An emergency-stop station on a field carrier needs a firm seat beside a steel arch, where a person may strike it with 250 N. The station is 68 mm square and has two M4 fixings, which lie, from its centre, at 20 mm away from the arch and 27 forward, and at 20 toward the arch and 27 rearward; the arch's flat upright side is 45 mm from that centre and, at this height, runs from 57 mm in front of it to 18 mm behind it. It stands in rain and mud, and 40 are needed a year.

A flat shelf welded to the arch by one edge is enough. It is laser-cut from 5 mm S235 and plated together with the arch.

Three sides are flush with the 68 mm station, so nothing sticks out to catch a sleeve, and the fourth runs on to the arch at 45 mm. The arch ends 18 mm behind the centre, which leaves about 52 mm of edge to weld. A blow of 250 N at 45 mm gives 11 N m there, and 11,250 / (52 x 5² / 6) = 52 MPa.

The rear corner beyond the arch's edge is rounded to 12 mm, the two outer ones to 5 mm. Both M4 holes are tapped in the plate: 5 mm gives seven turns of thread, so the station is fixed from inside with no nuts below.

The model, in CadQuery:

```python
"""Stop shelf."""

import cadquery as cq

PLATE = 5
STOP_OUT = 45
STOP_BOX = 68
STOP_FIXING = ((-20, -27), (20, 27))

half = STOP_BOX / 2
shelf = (
    cq.Workplane("XY")
    .box(half + STOP_OUT, STOP_BOX, PLATE, centered=(False, True, False))
    .translate((-half, 0, 0))
    .edges("|Z and >X and >Y")
    .fillet(12)
    .edges("|Z and <X")
    .fillet(5)
    .cut(
        cq.Workplane("XY")
        .pushPoints(STOP_FIXING)
        .circle(4 / 2)  # tapped M4
        .extrude(PLATE)
    )
)

result = shelf
```
